- Drives one side brush of a floor robot through a round rubber belt, 1.2 mm thick.
- The brush's pulley has a pitch diameter of 14 mm, and both must turn at the same speed, 210 rpm.
- Torque: 2 mN·m. The belt slips if the brush jams; the pulley must not slip on its shaft.
- Heights from the belt's middle plane, in mm: the shaft is 2 mm with straight knurls standing at 2.1, above a 3 mm shoulder that ends at −2.5. A fixed bearing post, 9.1 across, ends at −2.75; the next bearing begins at +2.8.
- The belt is stretched on from above.
- A like pulley turns on a parallel shaft 20.7 mm away.
- 400,000 a year.

Equal speed sets the pitch diameter at 14 mm. The groove's floor lies 0.6 mm deeper, at 12.8 mm, and its sides open to 2.4 mm, so the belt finds its way in when it is stretched over the flange. The flanges are 16.4 mm across, and two of them pass each other with 4.3 mm to spare.

The hub is 5 mm long, all that the bearings leave with a little end play. It is pressed over the knurls until it meets the shoulder, which sets the belt's height without a gauge. The bore is 1.98 mm, so the knurls bite 0.06 mm deep all round, and the hub can't turn.

Acetal is tough enough for that press fit, and its end faces may rub on the bearings beside them. A bowl in the top leaves a rim of even thickness under the groove. Two jaws of the mould form the groove; the rest draws along the shaft.

CAD program (FreeCAD, mm):

```python
"""Drive pulley."""

import math
import FreeCAD as App
import Part
from FreeCAD import Vector

HUB_D = 4.4
PRESS_D = 1.98
BELT_Z, BELT_D, PULLEY_Z, PULLEY_D = 31, 1.2, 28.5, 14
BOWL_Z = BELT_Z - 0.7


def turned(points):
    """A body of revolution about z through (radius, z) points."""
    corners = [Vector(r, 0, z) for r, z in points]
    section = Part.Face(Part.makePolygon(corners + corners[:1]))
    return section.revolve(Vector(0, 0, 0), Vector(0, 0, 1), 360)


def press_bore(mouth, end, d=PRESS_D, lead_in=0.3):
    """A bore for a 2 mm shaft, with a lead-in where that enters."""
    neck = mouth + math.copysign(lead_in, end - mouth)
    return turned([(0, mouth), (d / 2 + lead_in, mouth), (d / 2, neck), (d / 2, end), (0, end)])


def pulley_rim():
    """The grooved outside of a pulley from below, and the bowl in its top; the belt lies at z = 0."""
    root, flange = (PULLEY_D - BELT_D) / 2, PULLEY_D / 2 + 1.2
    return [(flange, -2), (flange, -1.2), (root, -0.4), (root, 0.4), (flange, 1.2), (flange, 2), (root - 1.4, 2), (root - 1.5, BOWL_Z - BELT_Z)]


low, hub = PULLEY_Z - BELT_Z, HUB_D / 2
pulley = turned([(0, low), (hub + 1.8, low), (hub + 1.8, -2), *pulley_rim(), (hub, BOWL_Z - BELT_Z), (hub - 0.1, -low), (0, -low)])
pulley = pulley.cut(press_bore(low, -low))

result = pulley
Part.show(result)
```
